Water for a drone's two spray nozzles arrives by one hose. The spray bar takes it in at its right end, carries both nozzles and is fixed to a 3 mm tray. We build 50 a year.

Datum: the tray's top face, midway between the nozzles; x right, y to the rear.
- Nozzles come up through 22 mm holes in the tray at x = ±122. Thread M12 x 1.5; they reach 12.4 mm above the datum and seal on a rubber washer against the bar.
- The tray has 5.5 mm screw holes at x = ±88.
- Hose fitting: M16 x 1.5, 12 mm long, with a flat sealing ring 22 mm across. The other end takes a plug of the same thread.
- Room: the tray's front edge is at y = -22. Behind lies a pump casing 128 mm in diameter, axis along x at y = 70, z = 66.

Flow is 20 l/min at 4 bar, water or foam mix.

Both nozzles should get the same pressure, so the bar is one wide straight channel. I saw it from 25.4 x 31.75 mm 6061-T6 bar, face both ends smooth and square for the sealing rings, which brings it to 284 mm, and drill it through at 14.5 mm. At 20 l/min the water moves at 2 m/s, which is 0.02 bar of velocity pressure against 4 bar. The same drill size suits the M16 x 1.5 threads, cut 13 mm deep at both ends.

The bore lies high, 20 mm above the underside. That leaves 12.75 mm of metal for the M12 nozzle threads, so a nozzle's 12.4 mm is held fully and does not stand in the flow. The end threads stop 1 mm short of the nozzle holes.

Two blind M5 threads at x = ±88 take screws from under the tray. They are drilled 9.7 mm deep at full diameter, and the drill's point goes 1.3 mm further. That leaves 1.8 mm below the water, which is ample at 4 bar. The section clears the pump casing by about 3 mm, and its ends are large enough for the sealing rings. It is anodised against foam mix.

The model, in build123d:

```python
"""Spray bar. Its underside is at z = 0; the bore lies high, so that the nozzles have a full thread under it."""

from build123d import *

TAP_DRILL = {3: 2.5, 4: 3.3, 5: 4.2, 6: 5, 12: 10.5, 16: 14.5}
BARB_THREAD = 12
SPRAY_BAR = (25.4, 31.75)
SPRAY_L = 284
SPRAY_AXIS = 20
SPRAY_BORE = TAP_DRILL[16]
SPRAY_SCREW_X, SPRAY_THREAD = 88, 8.2
NOZZLE_X = 122
UP = (Align.CENTER, Align.CENTER, Align.MIN)
BOTH = (1, -1)


def bore(d, start, way, length):
    """A round hole or pin, from a point along a way."""
    return Solid.make_cylinder(d / 2, length, Plane(start, z_dir=way))


with BuildPart() as bar:
    Box(SPRAY_L, *SPRAY_BAR, align=UP)
    with Locations(Plane.YZ), Locations((0, SPRAY_AXIS)):
        Hole(SPRAY_BORE / 2)
    for side in BOTH:
        add(bore(16, (side * SPRAY_L / 2, 0, SPRAY_AXIS), (-side, 0, 0), BARB_THREAD + 1), mode=Mode.SUBTRACT)  # M16 x 1.5
        add(bore(12, (side * NOZZLE_X, 0, 0), (0, 0, 1), SPRAY_AXIS), mode=Mode.SUBTRACT)  # M12 x 1.5
        add(bore(5, (side * SPRAY_SCREW_X, 0, 0), (0, 0, 1), SPRAY_THREAD), mode=Mode.SUBTRACT)  # M5
        add(bore(TAP_DRILL[5], (side * SPRAY_SCREW_X, 0, 0), (0, 0, 1), SPRAY_THREAD + 1.5), mode=Mode.SUBTRACT)

result = bar.part
```
